- Upright at each rear edge of a clear nitrogen glove box. It holds the edges of the rear pane and a side pane, which stand at right angles. Quantity: 600 a year.
- Datum: the frame's lower rear corner point. Corner blocks, 20 mm cubes, occupy heights 0 to 20 and 675 to 695 mm. Each has a leg 18 mm long and 17.08 mm across its ribs, pointing along the post and driven in with elastic adhesive sealant.
- Both panes are polycarbonate, 3 mm thick at the edge. Each lies 3 to 6 mm behind its own outer face, and its edge stands 23 mm from the post's other outer face.
- A conductive rubber channel wraps each edge: 6.6 mm wide when free, to be squeezed 0.3 mm a side, and 10 mm deep.
- The neighbouring bars grip the same channels and meet the post's grips at the corners.
- Pressure on the 850 x 655 mm rear pane: 50 Pa, checked at 75 Pa.
- Charge from the panes drains through the post. -20 to +70 °C, wiped with detergent.

The post must hold two panes at right angles, seal them and conduct. An aluminium extrusion gives tube and both grooves in one constant section, with no joint between them to leak. 6063-T6 suits such thin walls.

The tube is 20 mm square with 1.5 mm walls. Its 17 mm bore is 0.08 mm tighter than the ribs of the corner legs. An extruded bore can run larger than that, and there the sealant fills and holds. The tube's faces run flush with the blocks. It is sawn to 655 mm, the distance between them.

Each groove is 6 mm wide, which gives the rubber its squeeze, and 10 mm deep. The pane reaches 7 mm into it, so it can shrink in the cold and still be held. The lips are cut at 45° at both ends to meet those of the next bars.

At 75 Pa the rear pane takes 75 x 0.85 x 0.655 = 42 N. If the two posts carried all of it, each would bend by 5 x 21 x 655³ / (384 x 69,000 x 6,370) = about 0.2 mm, so the walls need not be thicker.

CAD program (build123d, mm):

```python
"""Rear post, drawn lying along x. The origin is on its outer edge at mid-length, 347.5 mm above the frame's lower corner point."""

from math import cos, radians, sin, tan
from build123d import *

TOP = 700
BASE = 5
HEIGHT = TOP - BASE
TUBE, WALL, LIP, GROOVE, EDGE_R = 20, 1.5, 10, 6, 1.5
SQUARE = (90, TUBE)


def clear(span):
    """The length of the bar between two square corners."""
    return span - 2 * TUBE


def outline(form, inset=0, depth=TUBE):
    """A bar's tube: the outer edge at the origin, the first flank along the sketch's x, which is the part's y."""
    angle, flank = form
    mitre, far, deep = 1 / tan(radians(angle / 2)), flank - inset, depth - inset
    first = [(inset * mitre, inset), (far, inset), (far, deep)]
    bend = [(deep * mitre, deep), second_flank(form, far, deep)] if form != SQUARE else []
    return [*first, *bend, second_flank(form, far, inset)]


def second_flank(form, along, deep):
    a = radians(form[0])
    return along * cos(a) + deep * sin(a), along * sin(a) - deep * cos(a)


PLAIN = (SQUARE, SQUARE)  # a groove between two square corners
TWO = [PLAIN, PLAIN]
length = clear(HEIGHT)
grooves = TWO
holes = ()
form = SQUARE

angle, flank = form
with BuildPart() as piece:
    with BuildSketch(Plane.YZ) as section:
        Polygon(*outline(form), align=None)
        fillet(section.vertices().sort_by_distance((0, 0, 0))[0], EDGE_R)
        Polygon(*outline(form, WALL), align=None, mode=Mode.SUBTRACT)
    extrude(amount=length / 2, both=True)
    for plane, inward, corners in zip((Plane.XY, Plane.XY.rotated((angle, 0, 0))), (1, -1), grooves):
        start, end = (length / 2 - LIP * (corner == SQUARE) for corner in corners)
        with BuildSketch(plane, plane.offset(inward * (WALL + GROOVE))):
            Polygon((-length / 2, flank), (length / 2, flank), (end, flank + LIP), (-start, flank + LIP), align=None)
        extrude(amount=inward * WALL)
    for place, d, sink in holes:
        with Locations(place):
            if sink:
                CounterSinkHole(d / 2, d / 2 + sink, WALL, 90)
            else:
                Hole(d / 2, WALL)

result = piece.part
```
